This panel closes the right rear flank of a patrol robot's welded aluminium hull.

Datum: on the ground midway between the axles, x forward, y left, z up, in mm.

1. Neighbouring panels meet it at (−330, −360, 916), (−640, −360, 916), (−937, −427, 765), (−925, −449, 715), (−925, −449, 623), (−488, −449, 623), (−310, −449, 393) and (−491, −449, 715).
2. A light bar 330 × 16 behind it, centred at x −700, z 664, must shine out.
3. A fan of 57 mm bore breathes through it from a duct 138 × 73 with 4 mm walls, glued behind it from x −880 to −742 and from z 733 to 800; the duct's upper rear corner is cut off between (x −880, z 773) and (x −842, z 800).
4. An aerial's foot stands at x −706, z 766, on two M4-size screws 42 apart, with its lead between them.
5. It faces stones, branches and rain.
6. 100 a year.

The given corners lie in two planes: an upright band at y = −449 and a face above it that leans in by atan(89/201) = 24°. One sheet with one bend, 434 mm long at z = 715, makes both and saves a weld. I use 2 mm 5052-H32, which folds and welds well; the laser cuts every opening before folding, with no tools to pay for.

The light shines through four separate windows. The bars left between them keep the band stiff, which one long slot would not.

For the fan I cut four slanted slots, 12 mm wide and 36 mm apart, longer toward the front as the panel rises. They keep out branches thicker than 12 mm. They open into the duct, from z 738 up to 774, 781, 788 and 795, counted from the rear, and give the fan about 2,410 mm², 6% less than its bore of 2,550. Slots of 2,570 mm² that start at z 728, 6 mm below the duct, would serve it worse: about 250 mm² would open straight into the hull and let rain in, and the duct's wall would cover another 200. That would leave the fan some 2,120 mm², 17% less than its bore.

The aerial's foot gets two 4.5 mm holes and a 16 mm hole for its lead. The edges stop just short of the corner lines, to leave a weld gap.

The model, in FreeCAD:

```python
"""Quarter right."""

import math
import FreeCAD as App
import Part
from FreeCAD import Vector

CLEAR = {3: 3.4, 4: 4.5, 5: 5.5, 6: 6.6, 8: 9, 10: 10.5, 12: 12.5}
SKIN, BEND_R, SEAM = 2, 3, 0.05  # thickness, inside radius, and what each edge stays short of a seam
HULL_Y, DOOR_Y, FLARE_Y, SHOULDER_Y = 449, 480, 510, 360
LEDGE_Z, DOOR_Z, ARCH_Z, FLARE_Z, WAIST_Z, SHOULDER_Z, EAVE_Z = 393, 457, 569, 601, 715, 916, 945
TAIL_X, ROOF_SEAM_X = -1005, -530
SHOULDER_M, SHOULDER_R = (Vector(x, -SHOULDER_Y, SHOULDER_Z) for x in (-330, -640))
WAIST_R = Vector(-460, -DOOR_Y, WAIST_Z)
DOOR_R = Vector(-315, -DOOR_Y, DOOR_Z)
STEP_R = Vector(-310, -HULL_Y, LEDGE_Z)
QUARTER_F, QUARTER_R, QUARTER_TOP = Vector(-491, -HULL_Y, WAIST_Z), Vector(-925, -HULL_Y, WAIST_Z), Vector(-937, -427, 765)
ROOT_RF, ROOT_RR = Vector(-488, -HULL_Y, 623), Vector(-925, -HULL_Y, 623)
FLARE_RF, FLARE_RR = (Vector(x, -FLARE_Y, FLARE_Z) for x in (-491, -892))
ARCH_RR = Vector(-892, -FLARE_Y, ARCH_Z)
FOOT_R = Vector(-330, -FLARE_Y, LEDGE_Z)
EAVE_R = Vector(-613, -352, EAVE_Z)
TAIL_TOP, TAIL_MID, TAIL_LOW = Vector(-992, -114, SHOULDER_Z), Vector(TAIL_X, -301, 808), Vector(TAIL_X, -301, 510)
TAIL_KNEE, TAIL_HEEL = Vector(-952, -399, 520), Vector(-965, -375, 480)
REAR_LIGHTS = [[(-886, 677), (-852, 679), (-826, 649), (-908, 650)], [(-834, 680), (-754, 684), (-764, 646), (-808, 648)],
               [(-737, 685), (-681, 688), (-614, 643), (-746, 645)], [(-660, 689), (-511, 698), (-516, 641), (-594, 643)]]
LOUVRE_X, LOUVRE_PITCH, LOUVRES, LOUVRE_W, LOUVRE_Z, LOUVRE_TOP, LOUVRE_RISE = -866, 36, 4, 12, 738, 774, 7  # the slots open into the fan's duct, not beside it
WHIP_MOUNT_AT = (-706, 766)


def sides_of(facet):
    return list(zip(facet, facet[1:] + facet[:1]))


def normal_of(facet):
    return sum((a.cross(b) for a, b in sides_of(facet)), Vector()).normalize()


def centre_of(facet):
    return sum(facet, Vector()) * (1 / len(facet))


def on_face(facet, x, z):
    """The point of a facet's middle plane at x and z."""
    n = normal_of(facet)
    start = Vector(x, 0, z)
    return start + Vector(0, 1, 0) * ((centre_of(facet) - start).dot(n) / n.y)


def seam_setback(a, b, facet, other, t):
    """How far an edge stays short of its corner line, so that it meets the next panel with a weld gap."""
    inward = normal_of(facet).cross(b - a)
    into_other = normal_of(other).cross(b - a)
    if into_other.dot(centre_of(other) - a) < 0:
        into_other = into_other * -1
    return t / 2 / math.tan(inward.getAngle(into_other) / 2) + SEAM


def trim(flat, back):
    """Moves each edge of a flat facet inward by its setback."""
    n = normal_of(flat)
    lines = []
    for (a, b), s in zip(sides_of(flat), back):
        u = (b - a).normalize()
        lines.append((a + n.cross(u) * s, u))
    return [p + u * ((q - p).cross(v).dot(n) / u.cross(v).dot(n))
            for (p, u), (q, v) in zip(lines[-1:] + lines[:-1], lines)]


def plate(points, n, t):
    """A flat sheet of thickness t, centred on its outline."""
    outline = [p - n * (t / 2) for p in points]
    return Part.Face(Part.makePolygon(outline + outline[:1])).extrude(n * t)


def folded(facets, neighbours, t=SKIN, r=BEND_R):
    """A sheet with one bend, between edge 1 of the first facet and edge 0 of the second; also its two true planes."""
    parent, child = facets
    n, middle = normal_of(parent), centre_of(parent)
    parent_flat = [p - n * (p - middle).dot(n) for p in parent]
    origin, end = parent_flat[1], parent_flat[2]
    u = (end - origin).normalize()
    m = normal_of(child)
    m = (m - u * m.dot(u)).normalize()
    child_flat = [p - m * (p - origin).dot(m) for p in child]
    for k in (0, 1):
        child_flat[k] = origin + u * (child_flat[k] - origin).dot(u)
    into_parent, into_child = n.cross(u), m.cross(u)
    angle = math.pi - into_parent.getAngle(into_child)

    bend_back = (r + t / 2) * math.tan(angle / 2)
    backs = [[seam_setback(a, b, facet, other, t) if other else bend_back for (a, b), other in zip(sides_of(facet), others)]
             for facet, others in zip(facets, neighbours)]
    parent_trimmed, child_trimmed = trim(parent_flat, backs[0]), trim(child_flat, backs[1])

    start, end = parent_trimmed[1], parent_trimmed[2]
    low, high = sorted((p - start).dot(u) for p in child_trimmed[:2])
    a, b = start + u * max(low, 0), start + u * min(high, (end - start).Length)
    inside = (into_child - into_parent * into_child.dot(into_parent)).normalize()
    half = inside * (t / 2)
    section = Part.Face(Part.makePolygon([a - half, b - half, b + half, a + half, a - half]))
    bend = section.revolve(a + inside * (r + t / 2), inside.cross(into_parent), math.degrees(angle))
    sheet = plate(parent_trimmed, n, t).multiFuse([plate(child_trimmed, m, t), bend]).removeSplitter()
    return sheet, parent_flat, child_flat


def through(facet, at, d):
    n = normal_of(facet)
    return Part.makeCylinder(d / 2, 2 * SKIN, at - n * SKIN, n)


def window(facet, side_view, r=2):
    block = plate([on_face(facet, x, z) for x, z in side_view], normal_of(facet), 2 * SKIN)
    return block.makeFillet(r, [e for e in block.Edges if e.Length < 2 * SKIN + 1])


def slot(facet, a, b, width):
    n = normal_of(facet)
    a, b = a - n * SKIN, b - n * SKIN
    u = (b - a).normalize()
    side = n.cross(u) * (width / 2)
    c, d = a + u * (width / 2), b - u * (width / 2)
    outline = Part.Wire([
        Part.Arc(c - side, a, c + side).toShape(),
        Part.LineSegment(c + side, d + side).toShape(),
        Part.Arc(d + side, b, d - side).toShape(),
        Part.LineSegment(d - side, c - side).toShape(),
    ])
    return Part.Face(outline).extrude(n * (2 * SKIN))


QUARTER = [SHOULDER_M, QUARTER_F, QUARTER_R, QUARTER_TOP, SHOULDER_R]
REAR_BAND = [QUARTER_F, QUARTER_R, ROOT_RR, ROOT_RF, STEP_R]
REAR_LEG = [ROOT_RF, FLARE_RF, FOOT_R, STEP_R]
TAIL_SIDE = [SHOULDER_R, TAIL_TOP, TAIL_MID, QUARTER_TOP]
SEAM_EAVE, SEAM_SHOULDER = (Vector(ROOF_SEAM_X, p.y, p.z) for p in (EAVE_R, SHOULDER_R))
EAVE = [SEAM_EAVE, SEAM_SHOULDER, SHOULDER_R, EAVE_R]
CLOSER_LOW, CLOSER_TOP = [WAIST_R, DOOR_R, STEP_R, QUARTER_F], [SHOULDER_M, WAIST_R, QUARTER_F]
REAR_FLARE = [ROOT_RR, FLARE_RR, FLARE_RF, ROOT_RF]
REAR_SIDE = [TAIL_MID, QUARTER_TOP, QUARTER_R, ROOT_RR, FLARE_RR, ARCH_RR, TAIL_KNEE, TAIL_HEEL, TAIL_LOW]
NEIGHBOURS = [  # the panel beyond each edge; None at the fold
    [CLOSER_TOP, None, REAR_SIDE, TAIL_SIDE, EAVE],
    [None, REAR_SIDE, REAR_FLARE, REAR_LEG, CLOSER_LOW],
]
FOOT_SCREWS = [-21, 21]

panel, QUARTER, REAR_BAND = folded([QUARTER, REAR_BAND], NEIGHBOURS)

cuts = [window(REAR_BAND, pane) for pane in REAR_LIGHTS]
for k in range(LOUVRES):
    x = LOUVRE_X + k * LOUVRE_PITCH
    low = on_face(QUARTER, x + 8, LOUVRE_Z)
    high = on_face(QUARTER, x - 6, LOUVRE_TOP + k * LOUVRE_RISE)
    cuts.append(slot(QUARTER, low, high, LOUVRE_W))

whip = on_face(QUARTER, *WHIP_MOUNT_AT)
level = Vector(0, 0, 1).cross(normal_of(QUARTER)).normalize()
for x in FOOT_SCREWS:
    cuts.append(through(QUARTER, whip + level * x, CLEAR[4]))
cuts.append(through(QUARTER, whip, 16))

for tool in cuts:
    panel = panel.cut(tool)

result = panel
Part.show(result)
```
